In a valve actuator, a slim upright shaft carries the valve's position from the greased gears, through a deck, to cams and a sensor in the dry room above. This part is the shaft's bearing and closes the deck's hole. Heights are from the deck's top.

- Deck: 14 mm thick, with a 24 mm hole and two M4 threads, 18 mm either side of its centre.
- Shaft: stainless steel, 7.96 mm across, with an O-ring at −8 mm that seals against this part.
- A small worm wheel on the shaft, 22 mm across its teeth, has the top of its hub at −90 mm. A clip on the shaft has its underside at +4.05 mm. Between them they must hold the shaft endwise with little play.
- Shaft, wheel and bearing are lowered through the hole as one unit.
- Motion: 216° per stroke, slow; side loads are light.
- No grease may rise past the deck.
- 400 a year.

The shaft has to be guided near its wheel, 90 mm under the deck, and sealed at the deck. One long sleeve does both. It reaches from 4 mm above the deck to 89.8 mm below, which leaves the shaft 0.25 mm of end play between hub and clip.

The 8 mm bore runs the whole length with 0.04 mm of play and also gives the shaft's O-ring its sealing face. A second O-ring, in a groove 6 mm below the deck's top, seals the sleeve in the 24 mm hole.

Each O-ring stands 0.8 mm wider than its hole, so a sharp rim would cut it on its way in, and grease would then pass. The bore therefore has a smooth lead-in at the foot, where the shaft's O-ring enters: 9.4 mm across at the mouth and 2 mm long. The deck's hole is still sharp at its top, and its designer is asked for a lead-in there, 25.4 mm across and 2 mm deep. The sleeve's flange, 26 mm across, covers it.

Only the top 12 mm fill that hole, at 23.96 mm. Below, the sleeve slims to 16 mm and then to 14 mm at its foot, enough for the light loads. Nothing under the flange but the O-ring is wider than the hole, so the finished unit drops in from above. Two ears on the 4 mm flange take the screws.

Brass runs well on a stainless shaft, where steel on steel could gall, and it turns and bores easily. The ears are milled.

CAD program (build123d, mm):

```python
"""Cam sleeve. Origin: on the deck.."""

from math import acos, cos, degrees, radians, sin
from build123d import *

WHEEL_MODULE = 2
WHEEL_TEETH = 62
MOTOR_WORM_D = 36
DROP = (WHEEL_MODULE * WHEEL_TEETH + MOTOR_WORM_D) / 2  # output axis under the motor's
DECK_Z = 36
TRAVEL_HUB = 26
CAM_SHAFT_D, SLEEVE_D, SLEEVE_FLANGE = 8, 24, 4
SLEEVE_SEAL_Z = -6
BORE_MOUTH = 9.4, 2  # lead-in at the foot for the shaft's O-ring: across, long
CLEARANCE = {3: 3.4, 4: 4.5, 5: 5.5, 6: 6.6, 8: 9, 10: 11, 12: 13.5, 14: 15.5, 20: 22}  # ISO 273
CORD_GROOVE = {1.8: (1.4, 2.5), 2.65: (2.1, 3.6), 3.55: (2.8, 4.8)}  # ISO 3601-2: depth and width in a round, by the O-ring's cord
ACROSS = {"X": Plane.YZ, "Y": Plane.ZX, "Z": Plane.XY}  # places across an axis are (y, z), (z, x), (x, y)
THROUGH = {"X": Plane.XY, "Y": Plane.YZ, "Z": Plane.ZX}  # half sections are (along, radius)


def polar(r, angle):
    return r * cos(radians(angle)), r * sin(radians(angle))


def circle_of(r, count, start=0, centre=(0, 0)):
    return [(centre[0] + u, centre[1] + v) for u, v in (polar(r, start + 360 * k / count) for k in range(count))]


def seat(way, level, at=(0, 0), turn=0):
    """A place on the face that lies at level on an axis and looks that way."""
    return ACROSS[way[1]].location * Location((*at, level), (180 * (way[0] == "-"), 0, turn))


def seats(way, level, places, turn=0):
    return [seat(way, level, at, turn) for at in places]


SLEEVE_SCREWS = circle_of(18, 2, 50)
SLEEVE_HOLES = CLEARANCE[4], SLEEVE_FLANGE, seats("+Z", SLEEVE_FLANGE, SLEEVE_SCREWS)


def outline(points):
    """A closed sketch; a third number rounds that corner."""
    with BuildSketch() as sketch:
        Polygon(*[point[:2] for point in points], align=None)
        for u, v, r in (point for point in points if len(point) == 3):
            fillet(sketch.vertices().sort_by_distance((u, v, 0))[0], r)
    return sketch.sketch


def turned(points, axis="Z", at=(0, 0), mode=Mode.ADD):
    """Revolves a half section of (along, radius) points."""
    centre = ACROSS[axis].from_local_coords(at)
    revolve(Pos(centre) * (THROUGH[axis] * outline(points)), Axis(centre, ACROSS[axis].z_dir), mode=mode)


def slab(sketch, start, end, axis="Z", mode=Mode.ADD, taper=0):
    """Extrudes a sketch along an axis from one level to another."""
    extrude(ACROSS[axis].offset(start) * sketch, abs(end - start), dir=ACROSS[axis].z_dir * (1 if end > start else -1), taper=taper, mode=mode)


def discs(d, places=((0, 0),)):
    with BuildSketch() as sketch:
        with Locations(*places):
            Circle(d / 2)
    return sketch.sketch


def eared(r, places, ear):
    """A round flange that runs out along tangents into an ear at each place."""
    with BuildSketch() as sketch:
        Circle(r)
        for place in map(Vector, places):
            way, spread = Vector(1, 0).get_signed_angle(place, Vector(0, 0, 1)), degrees(acos((r - ear) / place.length))
            Polygon((0, 0), polar(r, way - spread), place + Vector(polar(ear, way - spread)), place + Vector(polar(ear, way + spread)), polar(r, way + spread), align=None)
        with Locations(*places):
            Circle(ear)
    return sketch.sketch


def bore(d, start, end, axis="Z", places=((0, 0),)):
    slab(discs(d, places), start, end, axis, Mode.SUBTRACT)


def sink(points, places):
    """Takes a turned tool's shape out at each place."""
    with BuildPart() as tool:
        turned(points)
    add([place * tool.part for place in places], mode=Mode.SUBTRACT)


def pierce(d, depth, places):
    """Holes through a wall of that depth, or with a flat floor."""
    sink([(0, 0), (0, d / 2), (-depth, d / 2), (-depth, 0)], places)


def groove(inner, outer, start, end, axis="Z", at=(0, 0)):
    turned([(start, inner / 2), (end, inner / 2), (end, outer / 2), (start, outer / 2)], axis, at, Mode.SUBTRACT)


def ring_groove(d, level, cord, axis="Z"):
    depth, width = CORD_GROOVE[cord]
    groove(d - 2 * depth, d, level - width / 2, level + width / 2, axis)


foot = TRAVEL_HUB + 0.2 - DROP - DECK_Z
with BuildPart() as sleeve:
    slab(eared(13, SLEEVE_SCREWS, 5), 0, SLEEVE_FLANGE)
    turned([(foot, 0), (foot, 7), (-16, 8), (-12, SLEEVE_D / 2 - 0.02), (0, SLEEVE_D / 2 - 0.02), (0, 0)])
    ring_groove(SLEEVE_D, SLEEVE_SEAL_Z, 1.8)
    bore(CAM_SHAFT_D, foot, SLEEVE_FLANGE)
    turned([(foot, 0), (foot, BORE_MOUTH[0] / 2), (foot + BORE_MOUTH[1], CAM_SHAFT_D / 2), (foot + BORE_MOUTH[1], 0)], mode=Mode.SUBTRACT)
    pierce(*SLEEVE_HOLES)

result = sleeve.part
```
